Housing of a thumb latch in the steel door of an indoor wall box; 3,000 a year. In mm, x runs back from the pawl end of the door's opening, y inward from the door's outer face.

- Opening 26 x 15.4 in 1.5 sheet with 0.07 of paint on each face. The latch is fitted from outside, without tools.
- Slider: 19.6 long behind a pawl of 4.8, 11.9 wide up to y 1.4 and 10.8 beyond, reaching y 10.05, moving 5 back from x 0. Its grip, 8 wide, stands outside at x 8.8 to 13.3. The slider enters from the pawl end.
- Spring: 6 outside, 4.8 inside, 20.5 long when free, 14.6 with the slider at x 0, 7.2 solid, pushing the slider from behind.
- A tug on the door presses the slider inward with 61 N. Slamming presses it outward with up to 40 N, at the pawl end.
- Room behind the door: 25 deep, 10 to each side of the centre line.

Snap arms and a smooth slideway in one piece call for moulded acetal, which is springy and slippery. The sides are 1.2 mm thick.

The body is 25.6 x 15 mm and 12 mm deep, with a tunnel 12.6 x 10.4 mm at its mouth. A 30 x 19 mm bezel rests on the door, so a tug passes from the sheet into its rim and not into the arms.

The arms only hold against slamming, so they sit in the pawl's half. Each is 4 mm wide with its tip at y 1.8, clear of the painted sheet, and its barb catches 0.5 mm. Going in, it bends about 0.6 mm over 7.9 mm: 1.5 x 1.2 x 0.6 / 7.9² = 1.7 % strain.

The bezel's slot is 9 mm wide and open at the pawl end, so the slider goes in with its grip. The end wall stops the slider with the spring still 9.6 mm long. A small cross-shaped peg centres the spring.

CAD program (OpenSCAD, mm):

```openscad
// Latch case. Here x runs forward, against the brief's x, so the case lies at negative x.

$fn = 96;
eps = 0.01;

T = 1.5;
CASE_L = 25.6;
CASE_W = 15;
CASE_H = 12;
SPLIT_X = -12.2;
SPLIT_W = 1.6;
RIB_W = 1.8;
RIB_H = 0.5;
WALL = 1.2;
DRAFT = 0.6;
FILLET = 0.4;
FIT = 0.2;
LAND = 0.6;
CUTOUT_L = CASE_L + 2 * FIT;
BEZEL_L = 30;
BEZEL_W = 19;
BEZEL_R = 2;
TUNNEL_W = CASE_W - 2 * WALL;
TUNNEL_H = 10.4;
TUNNEL_END = WALL - FIT - CASE_L;
// snap arms, with room for the door's coat
ARM_W = 4;
ARM_SLIT = 1;
ARM_TIP = T + 0.3;
ARM_ROOT = 9.7;
BARB = 0.7;
BARB_L = 5.5;
ARM_X = SPLIT_X + SPLIT_W / 2 + ARM_W / 2;  // in the pawl's half, which slamming pushes outward
STROKE = 5;
CUP_L = 10;
CUP_W = 10.8;
GRIP_L = 4.5;
GRIP_W = 8;
GRIP_X = WALL - CUP_L;
WINDOW_W = GRIP_W + 1;
WINDOW_END = GRIP_X - GRIP_L - STROKE - 0.5;
SPRING_Y = 6;
// cross-shaped seat of the spring
PEG_D = 4.4;
PEG_L = 2;
PEG_T = 0.9;

module tunnel_section(inset) {
    offset(r = FILLET)
        offset(delta = -FILLET - inset)
            translate([-TUNNEL_W / 2, 0])
                square([TUNNEL_W, TUNNEL_H]);
}

module peg() {
    translate([TUNNEL_END - eps, SPRING_Y, 0])
        rotate([90, 0, 90])
            linear_extrude(PEG_L + eps) {
                square([PEG_D, PEG_T], center = true);
                square([PEG_T, PEG_D], center = true);
            }
}

// The room in which the slider runs, less the peg that seats the spring
module tunnel_room() {
    depth = CASE_L - WALL;
    difference() {
        translate([-FIT, 0, 0])
            rotate([0, -90, 0])
                hull() {
                    translate([0, 0, -eps])
                        linear_extrude(eps)
                            tunnel_section(0);
                    translate([0, 0, depth - eps])
                        linear_extrude(eps)
                            tunnel_section(depth * tan(DRAFT));
                }
        peg();
    }
}

module beside_rib() {
    for (side = [-1, 1])
        translate([0, 0, side * (RIB_W + CASE_W) / 2])
            children();
}

module both_sides() {
    children();
    mirror([0, 0, 1])
        children();
}

module frustum(bottom, top, h) {
    linear_extrude(h, scale = [top.x / bottom.x, top.y / bottom.y])
        square(bottom, center = true);
}

function drafted(h) = [CASE_L - 2 * h * tan(DRAFT), CASE_W - 2 * h * tan(DRAFT)];

// Box, with a lead-in for the cut-out; its rear half is lower and carries a rib
module case_box() {
    shoulder = CASE_H - FILLET;
    top = drafted(CASE_H);
    difference() {
        translate([-CUTOUT_L / 2, 0, 0])
            rotate([-90, 0, 0])
                hull() {
                    // sunk into the bezel
                    translate([0, 0, -eps])
                        linear_extrude(eps)
                            square([CASE_L, CASE_W], center = true);
                    frustum([CASE_L, CASE_W], drafted(shoulder), shoulder);
                    translate([0, 0, shoulder])
                        frustum(drafted(shoulder), [top.x - 2 * FILLET, top.y - 2 * FILLET], FILLET);
                }
        beside_rib()
            translate([SPLIT_X - CASE_L, CASE_H - RIB_H, -CASE_W / 2])
                cube([CASE_L, RIB_H + eps, CASE_W]);
    }
}

// Bezel; the grip's slot is open at the pawl end, where the slider goes in
module bezel() {
    translate([-CUTOUT_L / 2, 0, 0])
        rotate([90, 0, 0])
            hull()
                for (x = [-1, 1], y = [-1, 1])
                    translate([x * (BEZEL_L / 2 - BEZEL_R), y * (BEZEL_W / 2 - BEZEL_R), 0]) {
                        cylinder(r = BEZEL_R, h = WALL - FILLET);
                        translate([0, 0, WALL - FILLET])
                            cylinder(r1 = BEZEL_R, r2 = BEZEL_R - FILLET, h = FILLET);
                    }
}

module window() {
    translate([WINDOW_END + BEZEL_L / 2, -WALL - eps, 0])
        rotate([-90, 0, 0])
            linear_extrude(2 * WALL + eps)
                offset(r = FILLET)
                    offset(delta = -FILLET)
                        square([BEZEL_L, WINDOW_W], center = true);
}

// Barbs that snap behind the door
module barb() {
    root = (CASE_W - WALL) / 2;
    crest = CASE_W / 2 + BARB;
    translate([ARM_X, 0, 0])
        rotate([90, 0, 90])
            linear_extrude(ARM_W, center = true)
                polygon([
                    [ARM_TIP, root],
                    [ARM_TIP + BARB_L, root],
                    [ARM_TIP + LAND, crest],
                    [ARM_TIP, crest]
                ]);
}

// Slits free a snap arm in each side
module slit() {
    translate([0, 0, CUP_W / 2])
        linear_extrude(CASE_W)
            polygon([
                [SPLIT_X - SPLIT_W / 2, 0],
                [ARM_X + ARM_W / 2 + ARM_SLIT, 0],
                [ARM_X + ARM_W / 2 + ARM_SLIT, ARM_ROOT],
                [ARM_X + ARM_W / 2, ARM_ROOT],
                [ARM_X + ARM_W / 2, ARM_TIP],
                [ARM_X - ARM_W / 2, ARM_TIP],
                [ARM_X - ARM_W / 2, ARM_ROOT],
                [SPLIT_X - SPLIT_W / 2, ARM_ROOT]
            ]);
}

// The wide slit runs on through the back, up to the rib
module back_slit() {
    beside_rib()
        translate([SPLIT_X, (CASE_H + ARM_ROOT) / 2, 0])
            cube([SPLIT_W, CASE_H - ARM_ROOT + 2 * eps, CASE_W], center = true);
}

difference() {
    union() {
        case_box();
        bezel();
        both_sides() barb();
    }
    window();
    tunnel_room();
    both_sides() slit();
    back_slit();
}
```
